Two of these run fore and aft under a training drone, joining the feet of its legs; 300 a year. From the part's middle, the legs come down at 127 mm either way. Each is held by a two-part clamp, 24 mm long, with a 16 mm bore and an M4 bolt going level through the middle of it.

A rubber shoe pushes onto each end, takes 137 mm of length and is made for 16 mm. The shoes keep the part's axis 13 mm above the ground; the clamps reach 8 mm below the axis, so they are 5 mm clear. In the hardest flat landing each leg pushes down with 760 N. Grass, gravel, concrete and mud are all to be expected.

Clamps and shoes both want 16 mm round, so it is 6061-T6 tube, sawn to length and cross-drilled. Each clamp ends 139 mm from the middle and a shoe needs 137 mm more. A length of 618 mm gives that and leaves 33 mm of bare tube between them.

The shoes meet the ground outside the legs, so the tube bends between. With a 1.5 mm wall the section modulus is 227 mm³. If the ground pushes up 73 mm outside the leg, the stress is 760 × 73 / 227 = 245 MPa, below the 270 MPa or so where 6061-T6 yields. Left free, the tube would by then have sagged about 5 mm at the clamps and 8.5 mm in its middle, and both are only 5 mm clear. So on flat ground the middle of the tube touches first, at about 450 N a leg, and the ground there takes part of the load. It is close, so a drop test should confirm it.

The two 4.5 mm bolt holes lie level, near the neutral axis, where they cost little strength.

The model, in FreeCAD:

```python
"""Skid."""

import FreeCAD as App
import Part
from FreeCAD import Vector

LEFT = Vector(0, 1, 0)
SIDES = (1, -1)
CLEAR = {3: 3.4, 4: 4.5, 5: 5.5, 6: 6.6}  # ISO 273 medium
LEG_D = 16
LEG_WALL = 1.5
HOOP_X = 127
SKID_L = 618
OVER = 1  # drills run past the tube at both ends


def drill(shape, at, out, d, depth):
    """Drill through from a place on a face, with out pointing out of it."""
    return shape.cut(Part.makeCylinder(d / 2, depth + 2 * OVER, at + out * OVER, out * -1))


def tube(d, wall, length):
    """Cut tube along x from the origin."""
    along = Vector(1, 0, 0)
    outer = Part.makeCylinder(d / 2, length, Vector(0, 0, 0), along)
    bore = Part.makeCylinder(d / 2 - wall, length + 2 * OVER, Vector(-OVER, 0, 0), along)
    return outer.cut(bore)


SKID_HOLES = [SKID_L / 2 + s * HOOP_X for s in SIDES]

skid = tube(LEG_D, LEG_WALL, SKID_L)
for x in SKID_HOLES:
    skid = drill(skid, Vector(x, LEG_D / 2, 0), LEFT, CLEAR[4], LEG_D)

result = skid
Part.show(result)
```
